On each side of a notebook computer's display, something has to carry the lid's torque from the hinge shaft up into the lid. The shaft has a 4 mm square neck, 1.4 mm long, on the hinge axis, and friction holds it with 0.38 N m.

Measured from that axis, M2 screws cross at 32 and 172 mm up the lid, both 1.4 mm toward the user, and go on into the display's side. Between the display and the lid shell there is 1.65 mm. The part enters the lid 7 mm from the axis through a slot 2.1 mm wide that runs from 2.3 mm behind the axis to 5.2 mm in front, and the cap round the shaft leaves it 10.4 mm across. We need 400,000 a year, and left and right should be the same if possible.

A gap of 1.65 mm asks for sheet, and the torque asks for steel: C45, 1.5 mm thick. Being flat, the same blank serves left and right.

The strip is 7 mm deep and centred on the screws. At the lower screw hole 380 N mm acts on a section of 11.9 mm³, which gives 32 MPa, far below what this steel bears. It runs to 177 mm, past the upper screw. The two screws, 140 mm apart, then take the torque as a couple of only 2.7 N.

Round the shaft it widens to an eye 9.8 mm across, which leaves 2.85 mm beside the 4.1 mm square hole. That hole is what turns the shaft, and each reversal of the lid works on its edges, so the part is hardened and tempered after blanking. Its corners have a 0.8 mm radius to match the neck. The screw holes are 2.2 mm. A black finish follows.

The model, in FreeCAD:

```python
"""Hinge arm."""

import FreeCAD as App
import Part
from FreeCAD import Vector

PANEL = (261, 199, 5)
PANEL_Z = 3.9
SIDE_SCREW_YS = (32, 172)
SIDE_SCREW_Z = PANEL_Z - PANEL[2] / 2
SIDE_SCREWS = [(y, SIDE_SCREW_Z) for y in SIDE_SCREW_YS]
STEEL = 1.5
SHAFT_D = 4
ARM_END, ARM_EYE, ARM_BACK, ARM_SQUARE, ARM_HOLE = SIDE_SCREW_YS[1] + 5, SIDE_SCREW_Z + 3.5, SIDE_SCREW_Z - 3.5, (SHAFT_D + 0.1, SHAFT_D + 0.1), 2.2
ARM_OUTLINE = [(-ARM_EYE, -ARM_EYE, 4.8), (6, -ARM_EYE, 1), (6, ARM_BACK, 1), (ARM_END, ARM_BACK, 2), (ARM_END, ARM_EYE, 2), (-ARM_EYE, ARM_EYE, 4.8)]


def prism(points, z0, z1):
    """An extruded polygon; the third number rounds that corner."""
    corners = [Vector(x, y, z0) for x, y, r in points]
    body = Part.Face(Part.makePolygon(corners + corners[:1])).extrude(Vector(0, 0, z1 - z0))
    for x, y, r in points:
        middle = Vector(x, y, (z0 + z1) / 2)
        edge = min(body.Edges, key=lambda e: e.CenterOfMass.distanceToPoint(middle))
        body = body.makeFillet(r, [edge])
    return body


square = Part.makeBox(ARM_SQUARE[0], ARM_SQUARE[1], STEEL, Vector(-ARM_SQUARE[0] / 2, -ARM_SQUARE[1] / 2, 0))
square = square.makeFillet(0.8, [e for e in square.Edges if e.BoundBox.ZLength > STEEL / 2])
holes = [Part.makeCylinder(ARM_HOLE / 2, STEEL, Vector(x, y, 0)) for x, y in SIDE_SCREWS]

arm = prism(ARM_OUTLINE, 0, STEEL).cut(square)
for hole in holes:
    arm = arm.cut(hole)

result = arm
Part.show(result)
```
